Design the right-hand finger of a lathe-loading gripper. Origin at the jaw's pivot: x points away from the gripper's middle, which is 38 inboard, y to the chuck, z to the fingertip.

The jaw's seat is at z 16.5, from x -12 to 12. It has a slot 4 wide and 1.5 deep across its middle, M4 threads at x ±7, y 0, and a seat for a 6 mm centring sleeve at x -7. The jaw is 12 wide along y and swings from 3 degrees inward to 15 outward. On both sides of it lies the housing's flat top, 14 above the pivot and reaching 8 outboard of it.

The part is a steel ring 61.5 in diameter and 49 long, lying along y. When it is held, the jaw leans outward by 3.8 degrees and the ring's centre is 63.1 above the pivot, in the gripper's middle. The ring is centred on y 0, but a tube toward the chuck moves the centre of mass to about y 15. The part is oily.

Grip is 143 N a finger at 6 bar. At 7 bar, with one finger touching first, it is 333 N. The finger swings, so keep it light. We build 400 a year; buyers swap them.

Light weight and a surface that resists dents point to 7075-T6, milled and anodised. The outline is cut lying flat, then the seat and its screw holes.

The ring rests in a shallow vee of about 150 degrees. It touches both flanks, 8.2 from the vee's bottom, so two fingers hold it at four lines and centre it. The lower line is only 0.4 from the flank's end: a larger ring needs other fingers.

The foot is 24 x 22 and 10 high. On it stands a blade 11 thick, from y 4 to 15, near the part's centre of mass, so the tube tips the ring less. The other half of the foot stays low, and both screws can be reached from above. With the jaw wide open, the tenon's overhanging end clears the housing's top by only 0.18, so it must not be made deeper.

The blade tapers toward the tip. At its root 333 N bends it with 333 × 36/1056 = 11 MPa, so stiffness and wear matter more than strength.

A centring sleeve places the finger along x and y, and a cross tenon with 0.1 play keeps it from turning, so a swapped finger comes back to its place.

The part in FreeCAD (millimetres):

```python
"""Right finger."""

import FreeCAD as App
import Part
from FreeCAD import Vector

CLEAR = {3: 3.4, 4: 4.5, 5: 5.5, 6: 6.6}
CAP_SEAT = (7.5, 4.2)  # counterbore for an M4 cap screw
LEAD = 0.3  # lead-in at small seats
SLEEVE_D = 6
SLEEVE_L = 3
HOUSING_W = 42
JAW_TOP = 16.5
JAW_HALF = 12
TENON_W, TENON_H, FINGER_SCREW_X = 4, 1.3, 7
FINGER_FRONT, FINGER_BLADE, FINGER_REAR, FINGER_FOOT_TOP = -15, -4, 7, 26.5
FINGER_TIP, FINGER_VEE = (-14.2, 74), (-10.3, 62.5)
FINGER_BACK, FINGER_POINT, FINGER_VEE_START = (-4, 70.5), (-13, 74.5), 54
BOTH = (1, -1)

FINGER_SCREWS = [s * FINGER_SCREW_X for s in BOTH]
TENON_PLAY = 0.1


def sleeve_seat(x, y, z):
    """The tools for a reamed seat that goes up from its mouth."""
    spot = Vector(x, y, z)
    depth = SLEEVE_L / 2 + 0.2
    return [
        Part.makeCylinder(SLEEVE_D / 2, depth, spot),
        Part.makeCylinder((SLEEVE_D - 0.2) / 2, depth + 0.5, spot),
        Part.makeCone(SLEEVE_D / 2 + LEAD, SLEEVE_D / 2, LEAD, spot),
    ]


def finger_holes():
    tools = []
    for x in FINGER_SCREWS:
        tools.append(Part.makeCylinder(CLEAR[4] / 2, FINGER_FOOT_TOP - JAW_TOP + 0.5, Vector(x, 0, JAW_TOP)))
        tools.append(Part.makeCylinder(CAP_SEAT[0] / 2, CAP_SEAT[1], Vector(x, 0, FINGER_FOOT_TOP - CAP_SEAT[1])))
    return tools + sleeve_seat(-FINGER_SCREW_X, 0, JAW_TOP)


def finger_outline():
    corners = [(JAW_HALF, JAW_TOP), (JAW_HALF, FINGER_FOOT_TOP), FINGER_BACK, FINGER_POINT, FINGER_TIP, FINGER_VEE, (-JAW_HALF, FINGER_VEE_START), (-JAW_HALF, JAW_TOP)]
    points = [Vector(x, FINGER_REAR, z) for x, z in corners]
    return Part.Face(Part.makePolygon(points + points[:1]))


def make_left_finger():
    length = FINGER_REAR - FINGER_FRONT
    part = finger_outline().extrude(Vector(0, -length, 0))
    vee = Vector(FINGER_VEE[0], (FINGER_FRONT + FINGER_REAR) / 2, FINGER_VEE[1])
    part = part.makeFillet(4.5, [e for e in part.Edges if e.CenterOfMass.distanceToPoint(vee) < 0.01])

    tenon_w = TENON_W - TENON_PLAY
    tenon = Part.makeBox(tenon_w, length, 2 * TENON_H, Vector(-tenon_w / 2, FINGER_FRONT, JAW_TOP - TENON_H))
    part = part.fuse(tenon).removeSplitter()

    # the blade stands on the front half of the foot
    part = part.cut(Part.makeBox(4 * JAW_HALF, HOUSING_W, FINGER_TIP[1], Vector(-2 * JAW_HALF, FINGER_BLADE, FINGER_FOOT_TOP)))
    for tool in finger_holes():
        part = part.cut(tool)
    return part.removeSplitter()


result = make_left_finger().mirror(Vector(0, 0, 0), Vector(0, 1, 0))
Part.show(result)
```
